Oil for the rod side of a grapple cylinder arrives through an adjustable elbow with a G3/8 stud. The barrel's wall is too thin to hold that thread, so it needs a piece that does.

The barrel is 65 mm outside, with a 6 mm radial feed hole. The elbow must stand straight over that hole and point away from the barrel. Its stud is 12 mm long, and it seals with a bonded washer 23.8 mm across, under a 22 mm hexagon. The seat may be no further than 55 mm from the barrel's axis, or the elbow fouls the frame. The barrel's open end is 32.5 mm from the hole's centre and must stay clear for a spanner.

Pressure is 220 bar with peaks of 250. The barrel is bored and honed afterwards. 300 a year.

A small saddle block, welded on before the barrel is honed, leaves the bore true. It is milled from S355 flat bar, 34 mm wide and 28 long, with a 65 mm saddle underneath.

The washer sets the plan size. With R4 along the top edges the flat is 26 mm wide, just over the 23.8 mm it must seal. 

The seat lies 50 mm from the barrel's axis, so 17.5 mm of steel stands over the crown. The thread takes 12.5 mm for the 12 mm stud, and its core hole runs on through the saddle to the feed hole. The thread is cut after welding.

If oil creeps under the whole saddle, 34 × 28 × 25 MPa lifts with 24 kN. Round 124 mm of weld with a 2.8 mm throat, that is 69 MPa.

The model, in CadQuery:

```python
"""Port block. The port of the rod side, straight over the barrel's feed hole."""

import cadquery as cq

G38 = 16.662
G38_CORE = 15.25
PORT_THREAD = 12.5
BARREL_D = 65
PORT_BLOCK = (34, 50, 28)
BLOCK_R = 4
ROD_PORT_AT = PORT_BLOCK[2] / 2

width, top, length = PORT_BLOCK

barrel = cq.Workplane("XY").circle(BARREL_D / 2).extrude(-length)

result = (
    cq.Workplane("XY")
    .center(0, top / 2)
    .rect(width, top)
    .extrude(-length)
    .edges("|Z and >Y")
    .fillet(BLOCK_R)
    .cut(barrel)
    .faces(">Y")
    .workplane(origin=(0, top, -ROD_PORT_AT))
    .cboreHole(G38_CORE, G38, PORT_THREAD, top)
)
```
